The steering cams of a pool cleaner sit on a 6 mm shaft, and the last wheel of their reduction drives it. That wheel is yours. It should also keep the right cam in its place along the shaft.

Positions are from the machine's middle, plus to the right. The shaft's flat, 2.1 mm from the axis, begins at −6.8 mm and runs on to the right. A loose gear on the same shaft ends at −7.3 mm. The driving pinion covers −7.4 to 0.6 mm: 12 teeth, module 1, shift +0.3, 25 mm away. The right cam's hub begins at 35.8 mm. Between 34 and 39 mm a gear of 32.5 mm radius turns about an axis 37.6 mm away.

Torque peaks near 1.2 N m, at a third of a turn a minute, in strained pool water. 20,000 a year.

Wheel and spacer can be one acetal moulding, which saves a loose tube on the shaft.

The wheel has 38 teeth of module 1 with a shift of −0.3, to suit the pinion at 25 mm. At 1.2 N m they carry 1.2 / 0.019 = 63 N over 7 mm of width. A ring-shaped pocket leaves a 2.5 mm web.

The D-shaped seat is 14 mm long, twice the width of the teeth, to spread the torque along the flat. It stops where the flat ends, so the wheel cannot wander left into the loose gear.

From there a sleeve runs on to 35.7 mm, 0.1 mm short of the cam. It tapers to 9 mm across, because the neighbouring gear leaves only 5.1 mm of radius there; the gap is about 0.6 mm. Inside, the sleeve is relieved to 6.8 mm at its mouth, so only the seat has to fit the shaft.

The seat's two lead-ins differ. The relief's draft narrows it to 6.2 mm where it meets the seat. A lead-in of 6.6 mm there, like the left end's, would leave an undercut of 0.2 mm all round and lock the moulding on its core, so the right one opens to only 6.16 mm. The left one keeps its 6.6 mm, because 0.2 mm of the round shaft reaches into it before the flat begins.

The part in CadQuery (millimetres):

```python
"""Cam wheel. It stops at the end of the shaft's flat, and its sleeve reaches to the right cam and keeps it from moving left.

Drawn along z, which points to the machine's right; z = 0 is the wheel's left face, 7 mm left of the machine's middle.
"""

import math
import cadquery as cq


def polar(r, angle):
    return r * math.cos(math.radians(angle)), r * math.sin(math.radians(angle))


WALL = 2.5
DRAFT = math.tan(math.radians(0.6))
SHOW_DRAFT = math.tan(math.radians(1))
SLIP = 0.12  # on the diameter of a wheel that is keyed by a flat and shut in along its shaft
STEP_WHEEL = 38
SHIFT = 0.3
DEDENDUM, ROOT_ROUND = 1.35, 0.6  # in modules: the gearbox's teeth have full round roots of that height
STACK_FACE = 7
STACK_X = -30.7
STACK_STEP = 7.9
CAM_WHEEL_X = STACK_X + 3 * STACK_STEP
SHAFT_D = 6
SHAFT_FLAT = 2.1
CAM_HUB_X = 35.8
SPACER_D = 9


def lathe(points):
    """A (radius, height) outline, revolved about z."""
    return cq.Workplane("XZ").polyline(points).close().revolve(360, (0, 0), (0, 1))


def teeth(count, width, shift=0, module=1, addendum=1, backlash=0.1):
    """A spur gear of 20 degrees, one tooth on +x, its teeth thinned by backlash; one arc joins each flank to the next."""
    angle, pitch = math.radians(20), module * count / 2
    base, tip, root = pitch * math.cos(angle), pitch + module * (addendum + shift), pitch - module * (DEDENDUM - shift)
    start = max(base, root + module * ROOT_ROUND)
    middle = start + 0.4 * (tip - start)

    def flank(r, way, k):
        roll = math.acos(base / r)
        half = (math.pi / 2 + 2 * shift * math.tan(angle) - backlash / module) / count + math.tan(angle) - angle - math.tan(roll) + roll
        return polar(r, 360 * k / count + way * math.degrees(half))

    outline = cq.Workplane("XY").moveTo(*flank(start, -1, 0))
    for k in range(count):
        outline = (
            outline.threePointArc(flank(middle, -1, k), flank(tip, -1, k))
            .lineTo(*flank(tip, 1, k))
            .threePointArc(flank(middle, 1, k), flank(start, 1, k))
            .threePointArc(polar(root, 360 * (k + 0.5) / count), flank(start, -1, (k + 1) % count))
        )
    return outline.close().extrude(width)


length = CAM_HUB_X - 0.1 - CAM_WHEEL_X
bore_end = 2 * STACK_FACE

wheel = teeth(STEP_WHEEL, STACK_FACE, -SHIFT)

# A ring-shaped pocket that leaves the wheel its hub, web and rim.
floor = STACK_FACE - WALL
lean = 0.1 * floor
dish = lathe([(5.3, 0), (5.3 + lean, floor), (15.4 - lean, floor), (15.4, 0)]).faces(">Z").edges().fillet(0.6)

sleeve = lathe([
    (0, STACK_FACE),
    (SPACER_D / 2 + SHOW_DRAFT * (length - STACK_FACE), STACK_FACE),
    (SPACER_D / 2, length),
    (0, length),
])

# A D-shaped bore for a shaft with a flat, with a lead-in at each end.
r, flat = (SHAFT_D + SLIP) / 2, SHAFT_FLAT + SLIP / 2
chord = math.sqrt(r * r - flat * flat)
bore = cq.Workplane("XY").moveTo(flat, chord).threePointArc((-r, 0), (flat, -chord)).close().extrude(bore_end)
lead_r = SHAFT_D / 2 - 0.9
left_lead, right_lead = 1.2, 0.98  # the right one stays within the relief, so that the core pulls out
left_cone = lathe([(0, 0), (lead_r + left_lead, 0), (lead_r, left_lead), (0, left_lead)])
right_cone = lathe([(0, bore_end), (lead_r + right_lead, bore_end), (lead_r, bore_end - right_lead), (0, bore_end - right_lead)])

relief_r = (SHAFT_D + 0.8) / 2
relief = lathe([(0, length), (relief_r, length), (relief_r - DRAFT * (length - bore_end), bore_end), (0, bore_end)])

result = wheel.cut(dish).union(sleeve).cut(bore).cut(left_cone).cut(right_cone).cut(relief)
```
